The open mouth of a dinosaur toy shows a bright tongue that doesn't move. It lies on a lower lip 1.7 mm thick, which is split down the middle, so that the two head halves can close around the piece. Together they leave a hole through the lip, 3.7 mm long at the split and 4.6 mm wide. From the hole's middle the mouth is open to the front (though the lip turns up there by about 29°, from 4.4 mm on, and rises 1.3 mm), reaches 4.4 mm to the back and leaves 5 mm of height above the lip. Below the lip there is free space. Small fingers will pick at the tongue, and it must never come out as a loose small part. Yearly need: 100,000.

With the lip split through the hole, the piece can be larger than the hole on both sides, and the head traps it like a rivet. That costs no glue and no screw.

Above the lip lies the blade, 9 mm long and 7 mm wide. It rises to 4.2 mm above the lip near its tip, with 0.2 mm of air under it. A 3.4 mm long neck goes through the hole. Below, a flange of 5.8 × 7 mm laps the hole by about 1 mm at each end and 1.2 mm at each side. The gap between flange and lip is 0.25 mm, so the halves close without squeezing the tongue.

It is moulded in translucent magenta MABS, a clear ABS. PS would give the same colour, but it is too brittle for a piece that must never come loose. The usual pull test for toys (EN 71-1) is 90 N. With that upward on the tip, 5.4 mm ahead of the neck's middle, the flange holds at its front edge, 2.9 mm ahead, and the blade's back end bears on the lip, 3.6 mm behind. The flange then takes 90 × (5.4 + 3.6) / (2.9 + 3.6) = 125 N. The neck, 3.4 × 4.4 mm, bends under 125 × 2.9, about 360 N mm, which is 43 MPa, and the pull itself adds 8 MPa. PS breaks at about 35 to 50 MPa, and sooner at sharp corners like the neck's, so the blade would snap off. MABS yields at about 45 MPa, so the neck's surface and the flange's front edge give a little. But it is tough, and the whole neck yields only at about 45 × 4.4 × 3.4² / 4 = 570 N mm, so the blade bends and stays on. The first mouldings must still pass the pull test. MABS shrinks much like PS, so the sizes would be the same in either. Both sides are alike and narrow outward from the middle plane, so the mould parts there and needs no slide. The corners of the blade's front half are rounded.

The model, in build123d:

```python
"""Tongue, in translucent magenta MABS: PS would snap at the neck."""

from build123d import *

WALL = 1.7
TONGUE = [(-3.6, 0.2), (4.2, 0.2), (5.5, 1.8), (4.9, 3.9), (2.8, 4.3), (-3.6, 1.4)]
TONGUE_HALF, TONGUE_NECK, TONGUE_NECK_HALF = 3.5, 3.4, 2.2

with BuildPart() as tongue:
    for depth, inset in ((0, 0), (TONGUE_HALF - 1, 0.15), (TONGUE_HALF, 0.45)):
        with BuildSketch(Plane.XY.offset(depth)) as blade:
            Polygon(*TONGUE, align=None)
            if inset:
                offset(amount=-inset)
            fillet(blade.vertices().sort_by(Axis.X)[2:], 1.2 - inset)
    loft(ruled=True)
    with BuildSketch():  # neck through the lip
        with Locations((0, -WALL / 2)):
            Rectangle(TONGUE_NECK, WALL + 1.6)
    extrude(amount=TONGUE_NECK_HALF, taper=2)
    with BuildSketch():
        with Locations((0, -WALL - 0.9)):
            Rectangle(TONGUE_NECK + 2.4, 1.3)
    extrude(amount=TONGUE_HALF, taper=1)
    mirror(about=Plane.XY)

result = tongue.part
```
